Two identical pieces hold a solar panel on the flat plastic deck of a toy car, one near the panel's front edge and one near its rear edge. Children fit them, without liquid glue.

The panel is 60 × 60 mm and weighs 13 g. Datum: its centre, underside. Two solder joints, 5 mm across, sit at (0, ±20), and their leads come up through the deck just below. Up to 70 mm of spare lead, 0.9 mm thick, must fold away under the panel between your two pieces, and one lead may cross the other. Keep at least 30 mm free there along x. Nothing should show beyond the panel's outline.

About a fifth of the deck's surface is lost to small holes. A wall hit pulls the panel sideways with 9 N. Temperatures reach 50 °C in the sun. We need 100,000 pieces a year.

Double-sided foam tape is spacer and adhesive in one, so no liquid glue or screws are needed. 

Thickness follows from the leads: two crossing make 1.8 mm, so the foam is 2 mm. Each pad is 12 × 50 mm. Set 0.5 mm inside the panel's front and rear edges, two of them leave 60 − 2 × 12.5 = 35 mm free for the solder joints and the folded lead.

The two pads have 1,200 mm² of face, and about 950 mm² once the deck's holes are taken off. A wall hit then shears the adhesive with 9 / 950 = 0.009 MPa, a small load for foam tape, though its hold in the heat is to be tested. The outline is a plain rectangle with 0.5 mm corners, cut from the roll with a steel-rule die.

The part in build123d (millimetres):

```python
"""Foam pad. The origin is the centre of its own underside, on the deck:
23.5 mm ahead of or behind the panel's centre, and 2 mm below the panel's underside."""

from build123d import *

PAD_L = 50
PAD_T = 2
PAD_CORNER_R = 0.5
PAD_W = 12  # a second pad lies under the rear edge

with BuildPart() as pad:
    with BuildSketch():
        RectangleRounded(PAD_W, PAD_L, PAD_CORNER_R)
    extrude(amount=PAD_T)

result = pad.part
```
